Each side of a glass lifter has a block that shares vacuum among four suction cups, so 600 are needed a year. It lies inside a sheet-steel box, across the 170 mm between two end walls 1.5 mm thick, in a space 30 mm wide; from its middle, a G1/4 filter 23 mm in diameter enters from below, a 4 mm sensing tube joins by an M5 fitting on the same side, and at each end a G1/4 branch fitting with a 9 mm thread, coated with sealant, comes in through the wall. The vacuum reaches -85 kPa, the air can be damp, and the block should need no brackets.

Square bar, 25 mm, fits the 30 mm space and gives the filter and the M5 fitting a flat seat. In 6061 aluminium it drills quickly, and anodising protects it from the damp.

Sawn to 169.8 mm, it just drops between the walls. The end fittings screw in from outside and clamp the wall against the block, so they also hold it up. About 7 mm of their thread bites, in holes threaded 10 mm deep. The sealant on the thread makes these joints tight, as the wall keeps the fittings' shoulders off the block.

An 8 mm bore runs the whole length. It is drilled from both ends, about 85 mm each way, because one pass of 170 mm would wander.

The filter's port is in the middle of the lower face, so both ends are fed alike. The M5 port sits 32 mm to one side, clear of the filter's body.

The model, in build123d:

```python
"""Manifold."""

from build123d import *

G14 = 13.16
SHEET = 1.5
SIDE_BOX_W = 173
MANIFOLD = 25
MANIFOLD_L = SIDE_BOX_W - 2 * SHEET - 0.2
MANIFOLD_BORE = 8
PORT_DEEP = 10
SENSE_X, SENSE_THREAD = -32, 5  # the port through which each manifold's vacuum is read
UP = (Align.CENTER, Align.CENTER, Align.MIN)
CUT = Mode.SUBTRACT


def place(at=(0, 0, 0), z=(0, 0, 1), x=None):
    return Location(Plane(at, x_dir=x, z_dir=z))


def round_bar(d, start, end, mode=Mode.ADD):
    """Adds a cylinder between two points to the part in hand, or cuts it."""
    way = Vector(end) - Vector(start)
    with Locations(place(start, way)):
        Cylinder(d / 2, way.length, align=UP, mode=mode)


TAP_DRILL = {5: 4.2, 6: 5, 8: 6.8, 10: 8.5, 12: 10.2, G14: 11.8}

with BuildPart() as manifold:
    Box(MANIFOLD_L, MANIFOLD, MANIFOLD)
    round_bar(MANIFOLD_BORE, (-MANIFOLD_L / 2, 0, 0), (MANIFOLD_L / 2, 0, 0), CUT)
    for s in (1, -1):
        round_bar(G14, (s * MANIFOLD_L / 2, 0, 0), (s * (MANIFOLD_L / 2 - PORT_DEEP), 0, 0), CUT)
        round_bar(TAP_DRILL[G14], (s * MANIFOLD_L / 2, 0, 0), (s * (MANIFOLD_L / 2 - PORT_DEEP - 3), 0, 0), CUT)
    round_bar(G14, (0, 0, -MANIFOLD / 2), (0, 0, -MANIFOLD_BORE / 2), CUT)
    round_bar(TAP_DRILL[G14], (0, 0, -MANIFOLD / 2), (0, 0, 0), CUT)
    round_bar(SENSE_THREAD, (SENSE_X, 0, -MANIFOLD / 2), (SENSE_X, 0, -MANIFOLD_BORE / 2 - 2), CUT)
    round_bar(TAP_DRILL[SENSE_THREAD], (SENSE_X, 0, -MANIFOLD / 2), (SENSE_X, 0, 0), CUT)

result = manifold.part
```
